This piece holds a quadcopter nose down on a shop table. Take z up from the table and y toward the aircraft's tail. A tray that carries the aircraft sits on your top face. That face passes through y 7.5, z 114.4 and falls 35 degrees toward the front. Two M3 screws come through the tray on the middle line, 9 and 22 mm down the slope from that point, and their nuts must not turn. Ribs under the tray leave you the slope from 0.7 mm above the point to 31.2 mm below it.

The aircraft weighs up to 1.6 kg. Its centre of mass is about 18 mm in front of y = 0 and 150 mm up. The front propellers come down to 13 mm above the table at y -210. It stands indoors and must not tip when someone lifts the aircraft off. We need 20,000 a year.

Tipping sets the plan. The foot is a V about 160 mm wide. Its toes reach nearly to y -90 and its back edge is at y 31.5, so the centre of mass has about 70 mm of foot ahead of it and 50 behind. The toes end well short of the propellers.

I mould it in ABS with 2.5 mm walls. The legs are hollow from below and the upright from behind, so no section is thick enough to sink. The upright leans forward and bends at the top to meet the tray squarely. A window splits it into two posts; its faces and the rear channels have 1.5 degrees of draft for tools that close from front and back.

Under the top face two ribs stand 5.8 mm apart and trap the 5.5 mm nuts. The pins for the screw holes must leave the mould upward, since tools from front or back would lock in them. The holes slope 35 degrees against that draw, so they widen from 3.4 to 5.4 mm toward the top.

CAD program (FreeCAD, mm):

```python
"""Stand foot."""

import math
import FreeCAD as App
import Part
from FreeCAD import Vector

PITCH = 35
HEIGHT = 125
ARM_T = 7
BELLY_T = 3
NUT_POCKET_AF = 5.8
STAND_WALL, STAND_SLOPE, STAND_DRAFT = 2.5, 10, 1.5  # the foot's sides slope; the upright narrows toward the front
STAND_PLAN = [(17, -11, 16), (72.5, -91, 4.5), (81.5, -84.5, 4.5), (47, -14, 60), (46, 52, 10)]
STAND_CROWN = ((-92, 4.5), (25, 14.5))  # the foot's top is an arc from the toes to its summit: y, z
STAND_BACK = [(31.5, 0, 0), (7.5, 68, 80), (7.5, 140, 0)]  # foot and upright end in one curved back: y, z, radius
STAND_EDGE, STAND_BLEND, POST_EDGE, WINDOW_EDGE, BACK_EDGE = 3.5, 8, 4.5, 2.2, 1.2
UPRIGHT_Z, UPRIGHT_HALF = (10, 125), (35, 12)  # its half width at these heights
UPRIGHT_FRONT, UPRIGHT_DEPTH, UPRIGHT_BEND = (5.5, -16), 33, 20  # y at the same heights; y where it is drawn from; the radius where it bends into the head
STAND_WINDOW, WINDOW_CORNER, WINDOW_Y = ((17, 13.4), (72, 9.4)), 3.5, -10  # z, half width; it is drawn from the front
HEAD_FRONT, HEAD_RIB, HEAD_FUNNEL = -31, (1.5, 3), 5.4  # y under the aircraft; two ribs (thick, high) trap the cradle's nuts, whose holes widen to leave the mould
CRADLE_ROOF = 3
CRADLE_SCREWS, CRADLE_SCREW_HOLE = ((0, -22), (0, -9)), 3.4  # they hold it on the head
BELLY_Z = -ARM_T - BELLY_T
POSE = App.Placement(Vector(0, 0, HEIGHT), App.Rotation(Vector(1, 0, 0), PITCH))


def tan(angle):
    return math.tan(math.radians(angle))


def outline(corners):
    """A polygon whose corners (x, y, radius) are rounded."""
    points = [Vector(x, y, 0) for x, y, _ in corners]
    rounded = []
    for i, (_, _, radius) in enumerate(corners):
        corner = points[i]
        if not radius:
            rounded.append([corner])
            continue
        back = (points[i - 1] - corner).normalize()
        ahead = (points[(i + 1) % len(points)] - corner).normalize()
        half = back.getAngle(ahead) / 2
        reach = radius / math.tan(half)
        middle = corner + (back + ahead).normalize() * (radius / math.sin(half) - radius)
        rounded.append([corner + back * reach, middle, corner + ahead * reach])
    edges = []
    for here, there in zip(rounded, rounded[1:] + rounded[:1]):
        if len(here) == 3:
            edges.append(Part.Arc(*here).toShape())
        edges.append(Part.LineSegment(here[-1], there[0]).toShape())
    return Part.Wire(edges)


def inset(corners, amount):
    """The corners of a counterclockwise outline whose sides are moved inwards."""
    moved = []
    for (x0, y0, _), (x, y, radius), (x1, y1, _) in zip(corners[-1:] + corners[:-1], corners, corners[1:] + corners[:1]):
        before, after = Vector(x - x0, y - y0, 0).normalize(), Vector(x1 - x, y1 - y, 0).normalize()
        turn = before.cross(after).z
        shift = (after - before) * (amount / turn)
        moved.append((x + shift.x, y + shift.y, radius and radius - math.copysign(amount, turn)))
    return moved


def tapered(corners, height, angle):
    """A counterclockwise outline, extruded with its sides leaning inwards."""
    end = outline(inset(corners, abs(height) * tan(angle)))
    end.translate(Vector(0, 0, height))
    return Part.makeLoft([outline(corners), end], True, True)


def both_sides(corners):
    return corners + [(-x, y, r) for x, y, r in reversed(corners) if x]


def oblong(x0, y0, x1, y1, radius=0):
    return [(x0, y0, radius), (x1, y0, radius), (x1, y1, radius), (x0, y1, radius)]


def top_edges(shape):
    return max(shape.Faces, key=lambda face: face.CenterOfMass.z).Edges


def edges_on(shape, tool):
    """The edges of a shape that lie on the surface of the tool that cut it."""
    return [e for e in shape.Edges if tool.isInside(e.valueAt((e.FirstParameter + e.LastParameter) / 2), 1e-3, True)]


def pocket(corners, depth, angle, radius):
    """The room of a cored pocket, with its draft and a rounded floor."""
    room = tapered(corners, depth, angle)
    return room.makeFillet(radius, top_edges(room))


STAND_HEAD = POSE * App.Placement(Vector(0, 0, BELLY_Z - CRADLE_ROOF), App.Rotation())  # the face that carries the cradle's roof


def at_height(values, z):
    """A size of the upright, which changes evenly from its first to its second height."""
    return values[0] + (values[1] - values[0]) * (z - UPRIGHT_Z[0]) / (UPRIGHT_Z[1] - UPRIGHT_Z[0])


def foot_body(wall=0):
    """The V of the foot; with a wall, the room under it."""
    (toe, low), (summit, high) = STAND_CROWN
    radius = ((summit - toe) ** 2 + (high - low) ** 2) / (2 * (high - low))
    width = 3 * STAND_PLAN[2][0]
    plan = inset(both_sides(STAND_PLAN), wall)
    if wall:
        # the roundings of the toes taper to nothing below the summit, so the toes are made apart, and lower
        toes = Part.makeBox(width, -toe, 3 * high, Vector(-width / 2, 1.5 * toe, -high))
        sharp = [(x, y, r if y > toe / 2 else 0) for x, y, r in plan]
        foot = tapered(sharp, high + 1, STAND_SLOPE).cut(toes)
        foot = foot.fuse(tapered(plan, high - 2 * wall, STAND_SLOPE).common(toes)).removeSplitter()
    else:
        foot = tapered(plan, high + 1, STAND_SLOPE)
    # drawn toward -x, the cylinder has its seam at the bottom
    foot = foot.common(Part.makeCylinder(radius - wall, width, Vector(width / 2, summit, high - radius), Vector(-1, 0, 0)))
    return foot.makeFillet(STAND_EDGE - 0.9 * wall, top_edges(foot))


def from_side(corners):
    """An outline (y, z, radius), extruded to both sides."""
    half = 2 * UPRIGHT_HALF[0]
    wire = outline(corners)
    wire.Placement = App.Placement(Vector(-half, 0, 0), App.Rotation(Vector(1, 1, 1), 120))
    return Part.Face(wire).extrude(Vector(2 * half, 0, 0))


def meet(point, along, other, across):
    """Where two lines cross, seen from the side."""
    return point + along * ((other - point).cross(across).x / along.cross(across).x)


def upright_side(wall=0):
    """Seen from the side: it leans a little, and its head bends forward, square to the cradle. With a wall, the room behind its front and under its top."""
    head = lambda y, z: STAND_HEAD.multVec(Vector(0, y, z))
    front = Vector(0, UPRIGHT_FRONT[0] + wall, UPRIGHT_Z[0])
    lean = Vector(0, UPRIGHT_FRONT[1] - UPRIGHT_FRONT[0], UPRIGHT_Z[1] - UPRIGHT_Z[0])
    rear, corner = Vector(0, UPRIGHT_DEPTH, UPRIGHT_Z[0]), head(HEAD_FRONT + wall, -wall)
    bend = meet(front, lean, corner, head(0, 1) - head(0, 0))
    top = meet(rear, Vector(0, 0, 1), corner, head(1, 0) - head(0, 0))
    corners = [(front, 0), (rear, 0), (top, 0), (corner, 0), (bend, UPRIGHT_BEND + wall)]
    return from_side([(point.y, point.z, radius) for point, radius in corners])


def behind_stand(wall=0):
    """All that lies behind the back, or behind the inner face of its wall."""
    (_, bottom, _), _, (_, top, _) = STAND_BACK
    return from_side([(y - wall, z, r) for y, z, r in STAND_BACK] + [(3 * UPRIGHT_DEPTH, z, 0) for z in (top, bottom)])


def from_behind(corners):
    """An outline (x, z, radius) behind the upright, drawn forward with draft."""
    part = tapered(both_sides(corners), UPRIGHT_DEPTH - HEAD_FRONT, STAND_DRAFT)
    part.Placement = App.Placement(Vector(0, UPRIGHT_DEPTH, 0), App.Rotation(Vector(1, 0, 0), 90))
    return part


def stand_window():
    corners = both_sides([(half, z, WINDOW_CORNER) for z, half in STAND_WINDOW])
    window = tapered(corners, WINDOW_Y - UPRIGHT_DEPTH, STAND_DRAFT)
    window.Placement = App.Placement(Vector(0, WINDOW_Y, 0), App.Rotation(Vector(1, 0, 0), 90))
    return window


def upright_room():
    """The channels in both posts and the pocket in the head, open behind."""
    (sill, wide), (lintel, narrow), top, wall = *STAND_WINDOW, UPRIGHT_Z[1], STAND_WALL
    thick, high = HEAD_RIB
    rim = wall - (UPRIGHT_DEPTH - WINDOW_Y) * tan(STAND_DRAFT)
    edge = [(narrow + rim, lintel + rim, WINDOW_CORNER + wall), (wide + rim, sill, WINDOW_CORNER), (at_height(UPRIGHT_HALF, sill) - wall, sill, WINDOW_CORNER), (UPRIGHT_HALF[1] - wall, top, wall)]
    room = from_behind(edge).common(upright_side(wall))
    floors = [face for face in room.Faces if face.normalAt(*face.Surface.parameter(face.CenterOfMass)).y < -0.7]
    borders = [e for face in floors for e in face.Edges]
    room = room.makeFillet(wall / 2, [e for e in borders if sum(e.isSame(other) for other in borders) == 1])
    for x in ((NUT_POCKET_AF + thick) / 2, -(NUT_POCKET_AF + thick) / 2):
        rib = Part.makeBox(thick, -2 * HEAD_FRONT, wall + high, Vector(x - thick / 2, HEAD_FRONT, -wall - high))
        room = room.cut(rib.transformed(STAND_HEAD.toMatrix()))
    return room


def foot_room():
    """It rises under the upright, to a wall's thickness below the sill."""
    sill, wall, summit = STAND_WINDOW[0][0], STAND_WALL, STAND_CROWN[1][1]
    base = oblong(-UPRIGHT_HALF[0] - 2 * wall, UPRIGHT_FRONT[0] - 3 * wall, UPRIGHT_HALF[0] + 2 * wall, UPRIGHT_DEPTH + 2 * wall, STAND_BLEND)
    rise = pocket(base, sill + wall - summit, 40, wall / 2)
    rise.translate(Vector(0, 0, summit - 2 * wall))
    return foot_body(wall).fuse(rise).cut(behind_stand(wall))


def head_holes():
    """Each widens toward the rear on its way up."""
    bottom = Part.Wire(Part.makeCircle(CRADLE_SCREW_HOLE / 2, Vector(0, 0, -STAND_WALL)))
    top = Part.Wire(Part.makeCircle(HEAD_FUNNEL / 2, Vector(0, (HEAD_FUNNEL - CRADLE_SCREW_HOLE) / 2, 0)))
    hole = Part.makeLoft([bottom, top], True, True)
    return [hole.transformed((STAND_HEAD * App.Placement(Vector(x, y, 0), App.Rotation())).toMatrix()) for x, y in CRADLE_SCREWS]


upright = from_behind([(half, z, 0) for half, z in zip(UPRIGHT_HALF, UPRIGHT_Z)]).common(upright_side())
upright = upright.makeFillet(POST_EDGE, [e for e in upright.Edges if e.BoundBox.ZLength > 0.7 * e.Length])

foot = foot_body().fuse(upright)
crown = max([face for face in foot.Faces if isinstance(face.Surface, Part.Cylinder)], key=lambda face: face.Area)
inner = [wire for wire in crown.Wires if not wire.isSame(crown.OuterWire)]
foot = foot.makeFillet(STAND_BLEND, inner[0].Edges)

back = behind_stand()
foot = foot.cut(back)
foot = foot.makeFillet(BACK_EDGE, [e for e in edges_on(foot, back) if e.BoundBox.XLength < 0.99 * e.Length])

window = stand_window()
foot = foot.cut(window)
foot = foot.makeFillet(WINDOW_EDGE, [e for e in edges_on(foot, window) if e.BoundBox.YMax < UPRIGHT_FRONT[0]])

result = foot.cut([upright_room(), foot_room(), *head_holes()])
Part.show(result)
```
